Behind an opening in a robot's rear cover lies a service panel with a switch, a fuse and charging points. One can look past the panel into the works, and a dropped fuse would vanish there. Close that gap.

- Cover: 3 mm skin, round, 298 mm outer radius about the robot's centre. Its opening is 196 × 56 mm with 12 mm corners.
- Panel: flat and upright, its face 250 mm behind the centre. It stays on the robot when the cover is pulled off backward.
- Nothing may narrow the opening.
- It carries no load beyond a finger's press.
- 150 a year, indoors.

The gap is a tunnel with one flat end and one curved end: about 44 mm deep in the middle and 27 mm at the sides. Folding that from sheet would need a joint and a curved trim. Printed in PA12 it is one piece, dyed black so that the recess looks dark.

It has to leave with the cover, so it is bonded to the cover's inner face, with 0.1 mm for glue, and stops 0.5 mm short of the panel. That gap lets it come away freely and is too small for a fuse.

The bore is 0.3 mm larger than the cover's opening on every side, so a slight misplacement in bonding doesn't show as a step. The wall is 2.7 mm, stiff enough for a finger and wide enough at its end to glue.

The part in CadQuery (millimetres):

```python
"""Service surround. Closes the recess between the rear skirt and the service panel."""

import math
import cadquery as cq

WALL = 3
DRAFT = 1.5  # on the flanks
GLUE = 0.1
FOOT_R = 298
ROUND = math.sqrt(0.5)
SKIRT_ROWS = (
    (20, FOOT_R, FOOT_R, FOOT_R, ROUND),
    (180, FOOT_R, FOOT_R, FOOT_R, ROUND),
    (200, 297, 296, 296, ROUND),
    (222, 290, 285, 288, 0.709),
    (250, 272, 261, 268, 0.716),
    (285, 248, 227, 241, 0.732),
    (320, 228, 194, 217, 0.754),
    (360, 210, 164, 196, 0.782),
    (400, 198, 144, 182, 0.816),
    (445, 188, 133, 172, 0.848),
    (495, 182, 127, 167, 0.875),
    (550, 179, 125, 165, 0.893),
    (605, 178, 125, 165, 0.9),
    (720, 178, 125, 165, 0.9),
)
REAR_FULLNESS = 1.12
SERVICE_WINDOW = (0, 144, 196, 56, 12)
BUMPER_R = 310
PANEL_Y = 250


def tan(degrees):
    return math.tan(math.radians(degrees))


def opening(size, front, back, grow=0.0):
    """A rounded rectangle (x, z, width, height, radius) run along y."""
    x, z, width, height, radius = size
    return (
        cq.Workplane("XZ", origin=(x, back, z))
        .rect(width + 2 * grow, height + 2 * grow)
        .extrude(back - front)
        .edges("|Y")
        .fillet(radius + grow)
    )


def even(rows, step=20):
    """Rows at even heights, on curves that pass through the given ones and never overshoot them."""
    rates = [[(v - u) / (b[0] - a[0]) for u, v in zip(a, b)] for a, b in zip(rows, rows[1:])]
    slopes = [
        rates[0],
        *([2 * p * q / (p + q) if p * q > 0 else 0 for p, q in zip(a, b)] for a, b in zip(rates, rates[1:])),
        rates[-1],
    ]
    out = []
    for z in range(rows[0][0], rows[-1][0] + 1, step):
        k = max(i for i in range(len(rows) - 1) if rows[i][0] <= z)
        h = rows[k + 1][0] - rows[k][0]
        t = (z - rows[k][0]) / h
        out.append([
            (1 + 2 * t) * (1 - t) ** 2 * a + t * (1 - t) ** 2 * h * p + t * t * (3 - 2 * t) * b + t * t * (t - 1) * h * q
            for a, b, p, q in zip(rows[k], rows[k + 1], slopes[k], slopes[k + 1])
        ])
    return out


def girth(z, half, depth, full, run=20, spans=14):
    """Points at even steps round the rear half of the body: two conics, which run on straight past the axle."""
    weight, lean = (2 * full - 1) / (2 - 2 * full), tan(DRAFT) * min(1, 10 * (full - ROUND))
    a, b, c = cq.Vector(0, depth, z), cq.Vector(half - depth * lean, depth, z), cq.Vector(half, 0, z)
    fine = [
        (a * (1 - t) ** 2 + b * (2 * weight * t * (1 - t)) + c * (t * t)) * (1 / (1 + 2 * (weight - 1) * t * (1 - t)))
        for t in (k / 120 for k in range(121))
    ]
    fine.append(cq.Vector(half + run * tan(DRAFT), -run, z))
    way = [0]
    for p, q in zip(fine, fine[1:]):
        way.append(way[-1] + (q - p).Length)
    right = []
    for k in range(1, spans):
        s = way[-1] * k / spans
        i = max(j for j in range(len(way) - 1) if way[j] <= s)
        right.append(fine[i] + (fine[i + 1] - fine[i]) * ((s - way[i]) / (way[i + 1] - way[i])))
    right.append(fine[-1])
    return [*(cq.Vector(-p.x, p.y, p.z) for p in right[::-1]), a, *right]


def along(points, k):
    return points[min(k + 1, len(points) - 1)] - points[max(k - 1, 0)]


def hull(wall=0.0):
    """The solid under the rear skirt; with a wall, the room inside it."""
    rows = [(r[0], r[1], r[3], ROUND + REAR_FULLNESS * (r[4] - ROUND)) for r in SKIRT_ROWS]
    net = [girth(*row) for row in even(rows)]
    sections = []
    for i, ring in enumerate(net):
        points = []
        for k, p in enumerate(ring):
            n = along(ring, k).cross(along([r[k] for r in net], i)).normalized()
            points.append(p + cq.Vector(n.x, n.y, 0) * (wall / (n.x**2 + n.y**2)))
        sections.append(cq.Wire.assembleEdges([
            cq.Edge.makeSpline(points, parameters=list(range(len(points)))),
            cq.Edge.makeLine(points[-1], points[0]),
        ]))
    return cq.Workplane(obj=cq.Solid.makeLoft(sections))


result = (
    opening(SERVICE_WINDOW, PANEL_Y + 0.5, BUMPER_R, 3)
    .intersect(hull(WALL + GLUE))
    .cut(opening(SERVICE_WINDOW, PANEL_Y, BUMPER_R, 0.3))
)
```
